- Lever that swings a drone's landing leg. Datum: its pivot, a 3.96 mm pin; z up the leg, x outboard.
- Leg tube: 12 mm outside, axis at x 0.8, top end at z −16.5, held by a cross bolt M2 at z −25.5.
- Drive: a cross-barrel 5 mm in diameter and 15 long, on a 3 mm upright screw. In the aircraft it moves on a vertical line 8 mm inboard of the pivot, from 6.25 above it to 6.25 below. That must swing the leg from 28.5° off upright through 76° outward.
- The fixed case around the pivot leaves 10.4 mm across. It ends 13.5 below the pivot and 5.5 outboard of it, and is open on that side up to 8 above. Its floor is open from 2.6 outboard, and its lower outboard corner is rounded to 1.8. Two screw posts 3.8 mm across run through it, 0.7 outboard of the pivot, 10.8 below and 12 above. On the upright screw, a collar 5 mm across begins 10.4 above the pivot and a washer 5 mm across 10.3 below.
- Landing: 2.9 N m, spreading the leg outward. Raising: 0.1 N m.
- Outdoors, 0 to 40 °C.
- 40,000 a year.

The piece joins a socket, a bearing and a fork at odd angles, so I mould it in PA6-GF30, drawn along the pivot, with slides for socket, fork and bolt.

The barrel's distance from the pivot changes from 8 to 10.15 mm over the stroke, so it runs in an open slot, 5.15 mm wide. The slot points 113.5° round from x, which puts the barrel at the top of its travel when the leg is down. A 3.6 mm gap splits the fork into two cheeks that straddle the screw.

Landing puts 2.9 / 0.01015 = 286 N on the upper prong, so that one is about 4.8 mm deep near its root and the lower about 3 mm. Bending there is about 30 MPa.

The body is 10 mm wide and fits the case with 0.2 mm each side. Below the case it widens to a 14.5 mm socket, which holds 15.5 mm of tube and has flats for the bolt. Pockets keep the neck's walls thin. The pivot bore is reamed to 4.00 mm.

The case's lower screw post sets the neck's inboard wall. With the leg down its face runs 2.22 mm from the post's centre, and the post's radius is 1.9, so 0.32 mm is left. A wall 0.3 mm further inboard would leave 0.02 mm: less than the pin's play, and the leg could bind before the barrel reaches the top. The pocket's side follows the face, which keeps that wall about 1.5 mm thick.

CAD program (FreeCAD, mm):

```python
"""Trunnion."""

import math
import FreeCAD as App
import Part
from FreeCAD import Vector

DRAFT = 0.8  # on moulded walls, degrees
M2_CLEAR = 2.2
TUBE_D = 12
PIVOT_FIT = 4
LEG_LEAN, LEG_SWING = 28.5, 76  # degrees: off upright when down, and outward from there
LEG_OFFSET = 0.8
LEG_SOCKET = (-14.5, -32)
LEG_START = -16.5
SOCKET_D = 14.5
SOCKET_RIB_X, SOCKET_RIB_TOP = 2.2, -19
LEG_BOLTS = (-25.5, -176)
CRANK = 8
NUT_D = 5
FORK_HALF = 5
FORK_GAP = 3.6
FORK = [(3.4, -6.7), (7.6, -7.5), (11.2, -4.3), (11.2, 4), (7, 5.6), (0, 4.3)]  # its outline, along and across its slot
FORK_ROOT = [(3.2, 7), (4.3, -3.5), (1.1, -8)]  # where the gap between the fork's cheeks ends, along and across it


def sin(a):
    return math.sin(math.radians(a))


def cos(a):
    return math.cos(math.radians(a))


def tan(a):
    return math.tan(math.radians(a))


def polar(angle, u, v=0):
    """The place u out along that bearing and v to the left of it."""
    return u * cos(angle) - v * sin(angle), u * sin(angle) + v * cos(angle)


def outline(points, r=0):
    """A flat wire through the points, with corners of radius r."""
    spots = [Vector(x, y, 0) for x, y in points]
    if not r:
        return Part.makePolygon([*spots, spots[0]])
    arcs = []
    for k, p in enumerate(spots):
        back = (spots[k - 1] - p).normalize()
        ahead = (spots[(k + 1) % len(spots)] - p).normalize()
        half = back.getAngle(ahead) / 2
        trim = r / math.tan(half)
        middle = p + (back + ahead).normalize() * (r / math.sin(half) - r)
        arcs.append((p + back * trim, middle, p + ahead * trim))
    edges = []
    for k, arc in enumerate(arcs):
        edges.append(Part.Arc(*arc).toShape())
        edges.append(Part.LineSegment(arc[2], arcs[(k + 1) % len(arcs)][0]).toShape())
    return Part.Wire(edges)


def prism(wire, z0, z1, draft=0):
    """An outline drawn in (x, z) at height z0 along -y and extruded to z1; a positive draft narrows it on the way."""
    near = wire.translated(Vector(0, 0, z0))
    if draft:
        far = wire.makeOffset2D(-abs(z1 - z0) * tan(draft), join=2).Wires[0]
        solid = Part.makeLoft([near, far.translated(Vector(0, 0, z1))], True, True)
    else:
        solid = Part.Face(near).extrude(Vector(0, 0, z1 - z0))
    return solid.rotated(Vector(0, 0, 0), Vector(1, 0, 0), 90)


def turned(profile):
    """A round piece about z, from points of (radius, height)."""
    spots = [Vector(r, 0, z) for r, z in profile]
    face = Part.Face(Part.makePolygon([*spots, spots[0]]))
    return face.revolve(Vector(0, 0, 0), Vector(0, 0, 1), 360)


def socket(stop, mouth):
    """A tube's bore along z: tight at its stop, with draft and a lead-in toward its mouth."""
    r, lead = TUBE_D / 2 + 0.03, math.copysign(0.25, stop - mouth)
    wide = r + abs(stop - mouth) * tan(0.52)
    return turned([(0, stop), (r, stop), (wide, mouth + lead), (wide + 0.2, mouth), (0, mouth)])


def slot(a, b, width):
    """A round-ended outline, its ends centred on a and b."""
    a, b = Vector(*a, 0), Vector(*b, 0)
    along = (b - a).normalize() * (width / 2)
    left = Vector(-along.y, along.x, 0)
    return Part.Wire([
        Part.LineSegment(a - left, b - left).toShape(),
        Part.Arc(b - left, b + along, b + left).toShape(),
        Part.LineSegment(b + left, a + left).toShape(),
        Part.Arc(a + left, a - along, a - left).toShape(),
    ])


FORK_ANGLE = 180 - LEG_SWING / 2 - LEG_LEAN


def fork_gap():
    points = (*FORK_ROOT, (30, FORK_ROOT[-1][1]), (30, FORK_ROOT[0][1]))
    return prism(outline([polar(FORK_ANGLE, *p) for p in points]), -FORK_GAP / 2, FORK_GAP / 2)


def leg_bore(x, stop, mouth):
    return socket(stop, mouth).translated(Vector(x, 0, 0))


def bolt_pads(x, z):
    """Flats for a cross bolt's head and nut."""
    return Part.makeCylinder(5.4 / 2, SOCKET_D + 0.6, Vector(x - SOCKET_D / 2 - 0.3, 0, z), Vector(1, 0, 0))


def make_trunnion():
    """The fork's upper prong carries the aircraft, the lower one only the raised leg."""
    top, mouth = LEG_SOCKET
    fork = [polar(FORK_ANGLE, *p) for p in FORK]
    # With the leg down, the neck's inboard side clears the case's lower screw post by 0.3
    shape = outline([(LEG_OFFSET - 3.4, top - 1), (LEG_OFFSET + 6, top - 1), (LEG_OFFSET + 5.2, -9), *fork, (-2.1, -5.5)])
    pocket = outline([(LEG_OFFSET - 1.8, top + 0.6), (LEG_OFFSET + 4.2, top + 0.6), (LEG_OFFSET + 3.6, -9), (2.8, -4.2), (-0.5, -4.2)],
                     r=0.8)
    trunnion = prism(shape, 0, FORK_HALF, DRAFT).fuse(prism(shape, 0, -FORK_HALF, DRAFT)).removeSplitter()
    trunnion = trunnion.cut([prism(pocket, s * 1, s * FORK_HALF, -DRAFT) for s in (1, -1)])

    barrel = turned([(0, top), (SOCKET_D / 2 - 0.8, top), (SOCKET_D / 2, top - 0.8), (SOCKET_D / 2, mouth), (0, mouth)])
    ribs = [prism(slot((x, SOCKET_RIB_TOP), (x, mouth + 0.8), 1.2), s * 6, s * (SOCKET_D / 2 + 0.3), 5)
            for x in (LEG_OFFSET - SOCKET_RIB_X, LEG_OFFSET + SOCKET_RIB_X) for s in (1, -1)]
    trunnion = trunnion.fuse(barrel.translated(Vector(LEG_OFFSET, 0, 0)))
    trunnion = trunnion.fuse(bolt_pads(LEG_OFFSET, LEG_BOLTS[0]))
    trunnion = trunnion.multiFuse(ribs).removeSplitter()

    trunnion = trunnion.cut(fork_gap())
    trunnion = trunnion.cut(prism(slot(polar(FORK_ANGLE, CRANK - 0.2), polar(FORK_ANGLE, 14), NUT_D + 0.15), -6, 6))
    trunnion = trunnion.cut(leg_bore(LEG_OFFSET, LEG_START, mouth))
    trunnion = trunnion.cut(Part.makeCylinder(PIVOT_FIT / 2, 20, Vector(0, -10, 0), Vector(0, 1, 0)))
    return trunnion.cut(Part.makeCylinder(M2_CLEAR / 2, 40, Vector(-20, 0, LEG_BOLTS[0]), Vector(1, 0, 0)))


result = make_trunnion()
Part.show(result)
```
